An upright hand slide sets the height of a welding torch. This is its body; it also swivels on the carriage.

Datum: the lead screw's axis and the body's foot, in mm.
- Swivel: a split steel ring, bore 14, from 12 to 23 below the foot.
- Moving block: 33 wide, 20 high, reaching 6 behind the axis; it leaves the body at the front. Stroke 50.
- Two guide rods, 7 across and 84 long, at ±12, pressed in at the top.
- Screw: M8, with a 6 mm journal at the top. Under the top wall it bears on a washer 12 across and 1 thick; a 15 mm washer lies on top.
- A 2 mm strip on one side of the block is set by five M3 screws, 14 apart, about mid-height.
- Load: 7 N m at the ring, 50 N along the screw.
- Spatter and dust. 1,200 a year.

Screw and swivel share one axis, and the rods must run parallel to it, so I mill body and pivot from one piece of 6061-T6.

The body is 84 mm high and 46 wide, with a pocket open to the front. The pocket is 71 mm high: 50 of stroke, 20 of block and 1 of washer. Its 38 mm width leaves 2.5 mm beside the block for the 2 mm strip. The five M3 threads go through the 4 mm side wall.

The rod holes are reamed through both end walls in one pass, so they line up. The top wall bulges to a radius of 8 mm round the hand wheel's seat.

The M8 thread cannot pass the top wall's 6 mm hole, so the screw comes in from below, through an 8.3 mm hole down the pivot. The pivot is 13.97 mm across. Bored out, it has a section modulus of 234 mm³, and 7 N m gives 30 MPa.

A 16 mm collar rests on the ring. The lower back carries a raised pad with four small blind holes.

CAD program (CadQuery, mm):

```python
"""Column."""

import math
import cadquery as cq

DECK_Z = 67
COLUMN_Z = 90
BASE_T = 11
PIVOT_D, PIVOT_COLLAR = 14, 16
BODY_L, BODY_W, BODY_OPEN, BODY_BACK, BODY_END, BODY_SIDE, BODY_FLOOR = 84, 46, 7, 9.5, 7, 4, 6.5
PAD_T = 3.5
COLUMN_PAD = 41
PAD_BLEND, PAD_EDGE, BULGE_R, CAVITY_R = 2, 0.8, 8, 3.5  # the end wall bulges round the hand wheel's seat
ROD_D = 7
ROD_Y = 12
LEAD_HOLE = 8.3
JOURNAL_D = 6
LEAD_WASHER = (6.2, 12, 1)  # bore, diameter and thickness; hardened; the lead screw's shoulder turns on it, under the top wall
BODY_HEAD = BODY_END - LEAD_WASHER[2]
SADDLE_L = 20
GIB_SCREWS = 5
GIB_PITCH = 14
BASE_TOP = DECK_Z + BASE_T
LEAD_IN = 0.3
SIDES = (-1, 1)

RODS = [s * ROD_Y for s in SIDES]
COLUMN_DROP, COLLAR_H = COLUMN_Z - DECK_Z - 0.5, COLUMN_Z - BASE_TOP
GIB_SPOTS = [GIB_PITCH * (k - (GIB_SCREWS - 1) / 2) for k in range(GIB_SCREWS)]
CAVITY_W = BODY_W - 2 * BODY_SIDE


def slide_body(pad_l):
    top = BODY_BACK + PAD_T
    body = (
        cq.Workplane("YZ", origin=(-BODY_OPEN, 0, 0))
        .center(0, BODY_L / 2)
        .rect(BODY_W, BODY_L)
        .extrude(BODY_OPEN + top)
        .edges("|X")
        .fillet(1.5)
    )
    relief = (
        cq.Workplane("XZ")
        .polyline([(BODY_BACK, pad_l), (top, pad_l), (top, BODY_L), (BODY_BACK, BODY_L)])
        .close()
        .extrude(BODY_W, both=True)
        .edges("|Y")
        .edges("<X")
        .edges("<Z")
        .fillet(PAD_BLEND)
    )
    body = body.cut(relief).faces(">X").edges().chamfer(PAD_EDGE)

    cavity = (
        cq.Workplane("YZ", origin=(-BODY_OPEN, 0, 0))
        .center(0, (BODY_END + BODY_L - BODY_HEAD) / 2)
        .rect(CAVITY_W, BODY_L - BODY_END - BODY_HEAD)
        .extrude(BODY_OPEN + BODY_FLOOR)
        .edges("|X")
        .fillet(CAVITY_R)
    )
    body = body.cut(cavity)

    # the bulge runs into the open side through arcs of CAVITY_R
    blend_x = BODY_OPEN + CAVITY_R
    blend_y = math.sqrt((BULGE_R + CAVITY_R) ** 2 - blend_x**2)
    share = BULGE_R / (BULGE_R + CAVITY_R)
    bulge = (
        cq.Workplane("XY", origin=(0, 0, BODY_L))
        .moveTo(0, -SADDLE_L / 2)
        .lineTo(-BODY_OPEN, -SADDLE_L / 2)
        .lineTo(-BODY_OPEN, -blend_y)
        .tangentArcPoint((-blend_x * share, -blend_y * share), relative=False)
        .threePointArc((-BULGE_R, 0), (-blend_x * share, blend_y * share))
        .tangentArcPoint((-BODY_OPEN, blend_y), relative=False)
        .lineTo(-BODY_OPEN, SADDLE_L / 2)
        .lineTo(0, SADDLE_L / 2)
        .close()
        .extrude(-BODY_HEAD)
    )
    return (
        body.union(bulge)
        .copyWorkplane(cq.Workplane("XY", origin=(0, 0, BODY_L)))
        .pushPoints([(0, 0)])
        .cskHole(JOURNAL_D, JOURNAL_D + 2 * LEAD_IN, 90, depth=BODY_HEAD)
        .copyWorkplane(cq.Workplane("XY", origin=(0, 0, BODY_L)))
        .pushPoints([(0, y) for y in RODS])
        .cskHole(ROD_D, ROD_D + 2 * LEAD_IN, 90, depth=BODY_L)  # in line through both ends
    )


r = PIVOT_D / 2 - 0.015
collar = cq.Workplane("XY").circle(PIVOT_COLLAR / 2).extrude(-COLLAR_H)
pivot = cq.Workplane("XY").circle(r).extrude(-COLUMN_DROP).faces("<Z").edges().chamfer(LEAD_IN)
lead_hole = cq.Workplane("XY", origin=(0, 0, -COLUMN_DROP)).circle(LEAD_HOLE / 2).extrude(COLUMN_DROP + BODY_END)
column = slide_body(COLUMN_PAD).union(collar.union(pivot)).cut(lead_hole)

# blind holes in the pad, with the drill's point
pad_face, pad_hole_r, pad_hole_depth = BODY_BACK + PAD_T, 2.5 / 2, 3
pad_drill = (
    cq.Workplane("XY")
    .polyline(
        [
            (pad_face, 0),
            (pad_face, pad_hole_r),
            (pad_face - pad_hole_depth, pad_hole_r),
            (pad_face - pad_hole_depth - pad_hole_r * math.tan(math.radians(20)), 0),
        ]
    )
    .close()
    .revolve(360, (0, 0, 0), (1, 0, 0))
)
for y in SIDES:
    for z in (10, COLUMN_PAD - 6):
        column = column.cut(pad_drill.translate((0, y * 16, z)))

# gib screws, through the side wall
column = (
    column.copyWorkplane(cq.Workplane("ZX", origin=(0, BODY_W / 2, 0)))
    .pushPoints([(BODY_L / 2 + along, 0) for along in GIB_SPOTS])
    .cskHole(3, 3 + 2 * LEAD_IN, 90, depth=BODY_SIDE)
)

result = column
```
